In a robot's wire feeder, 1.2 mm welding wire comes out of a straightener and must find its way into the first pair of rolls, also when a new wire is pushed in by hand.

Take the outer face of the feeder frame as datum, at the frame's back edge, with distances inward along the wire. The face is cast with draft, and at the wire it lies 0.7 mm further in. The straightener's outlet, of 3 mm bore, ends at −7 mm. The frame is 26 mm thick and has a hole of 5.1 mm on the wire's line. The rolls grip the wire at 68 mm. The lower roll's axis lies there too, 19.85 mm below the wire, and its largest rim is 46 mm in diameter. This roll is drawn off sideways when it is changed, and the guide stays in place.

Soft wire buckles where nothing holds it. 1,200 a year.

A plain tube glued into the frame's hole is enough. I saw it from brass tube, 5 mm outside with a 2 mm bore: brass doesn't scratch the wire, and 0.8 mm of play lets it slide but not fold.

It is 58 mm long, from −6 to 52 mm. The rear end stands 1 mm from the straightener's outlet. Its mouth is countersunk at 90° to 4.4 mm, wider than the outlet's 3 mm bore, so a new wire can't catch on the edge.

The front end should be as close to the rolls as possible, and the roll change sets the limit. The tube's lower corner is √(16² + 17.35²) = 23.6 mm from the roll's axis, and the rim's radius is 23 mm. The roll therefore slides off past it with 0.6 mm to spare, and only 16 mm of wire is left without a guide. While the glue sets, a gauge on the roll's axle holds the front end at these 16 mm. Measured as 6 mm out of the sloping face, the tube would sit 0.7 mm too far in and leave the rim only 0.1 mm.

CAD program (build123d, mm):

```python
"""Inlet guide. z runs along the wire toward the rolls; z = 0 is the countersunk rear end, at -6 mm from the datum at the frame's back edge."""

import math
from collections import namedtuple
from build123d import *

Z = Vector(0, 0, 1)
DRILL_POINT, JIG_POINT = 140, 118


def outline(corners):
    """A sketch through corners (u, v) or (u, v, radius)."""
    points, bends = [Vector(c[0], c[1]) for c in corners], []
    for k, (corner, p) in enumerate(zip(corners, points)):
        if len(corner) < 3 or not corner[2]:
            bends.append([p])
            continue
        a, b = (points[k - 1] - p).normalized(), (points[(k + 1) % len(points)] - p).normalized()
        half = math.acos(a.dot(b)) / 2
        leg = corner[2] / math.tan(half)
        bends.append([p + a * leg, p + (a + b).normalized() * (corner[2] / math.sin(half) - corner[2]), p + b * leg])
    edges = []
    for bend, following in zip(bends, bends[1:] + bends[:1]):
        if len(bend) == 3:
            edges.append(Edge.make_three_point_arc(*bend))
        if (following[0] - bend[-1]).length > 1e-6:
            edges.append(Edge.make_line(bend[-1], following[0]))
    face = Face(Wire(edges))
    return face if face.normal_at().Z > 0 else -face


def spun(profile, place=Pos()):
    """A body of revolution about z through (diameter, z) or (diameter, z, radius)."""
    with BuildPart() as body:
        revolve(Plane.XZ * outline([(p[0] / 2, *p[1:]) for p in profile]), Axis.Z)
    return place * body.part


def rod(d, low, high, place=Pos(), bore=0):
    return spun([(bore, low), (d, low), (d, high), (bore, high)], place)


Cut = namedtuple("Cut", "kind at way d depth through pitch cored lead shape point", defaults=(False, 0, 0, 0, None, DRILL_POINT))


def drilled(at, way, d, depth, through=True, lead=0):
    return Cut("drill", Vector(at), way, d, depth, through, lead=lead)


def pilot_hole(cut):
    """The drill before a tap or reamer: diameter and full depth."""
    if cut.kind == "tap":
        return round(cut.d - cut.pitch + 0.01, 1), cut.depth + (0 if cut.through else 3 * cut.pitch)
    if cut.kind == "ream":
        return round(cut.d - (0.2 if cut.d <= 13 else 0.5), 1), cut.depth + (0 if cut.through or cut.point == JIG_POINT else 1.5)
    return cut.d, cut.depth


def removed(cut):
    if cut.kind == "face":
        return Solid.extrude(cut.shape, cut.way * cut.depth)
    place = Location(Plane(cut.at, z_dir=cut.way))
    if cut.kind in ("bore", "back"):
        mouth = [(cut.d, cut.depth - cut.lead), (cut.d + 2 * cut.lead, cut.depth)] if cut.lead else [(cut.d, cut.depth)]
        return spun([(0, 0), (cut.d, 0), *mouth, (0, cut.depth)], place)
    if cut.through and cut.lead:
        return spun([(0, -cut.depth - 0.5), (cut.d, -cut.depth - 0.5), (cut.d, -cut.lead), (cut.d + 2 * cut.lead + 1, 0.5), (0, 0.5)], place)
    if cut.through:
        return rod(cut.d, -cut.depth - 0.5, 0.5, place)
    d, depth = pilot_hole(cut)
    step = [(cut.d, -cut.depth), (d, -cut.depth)] if d < cut.d else []
    return spun([(0, 0.5), (cut.d, 0.5), *step, (d, -depth), (0, -depth - d / 2 / math.tan(math.radians(cut.point / 2)))], place)


def machine(cuts):
    """Takes faces and bores, then the holes, off the part that is being built."""
    for cut in cuts:
        if cut.kind in ("face", "bore", "back"):
            add(removed(cut), mode=Mode.SUBTRACT)
    for kind in ("drill", "ream", "tap"):
        if holes := [removed(cut) for cut in cuts if cut.kind == kind]:
            add(holes, mode=Mode.SUBTRACT)


INLET_LENGTH = 58
INLET_D = 5
INLET_FUNNEL = drilled((0, 0, 0), -Z, 2, 3, lead=1.2)

with BuildPart() as guide:
    add(rod(INLET_D, 0, INLET_LENGTH))
    machine([INLET_FUNNEL._replace(depth=INLET_LENGTH)])

result = guide.part
```
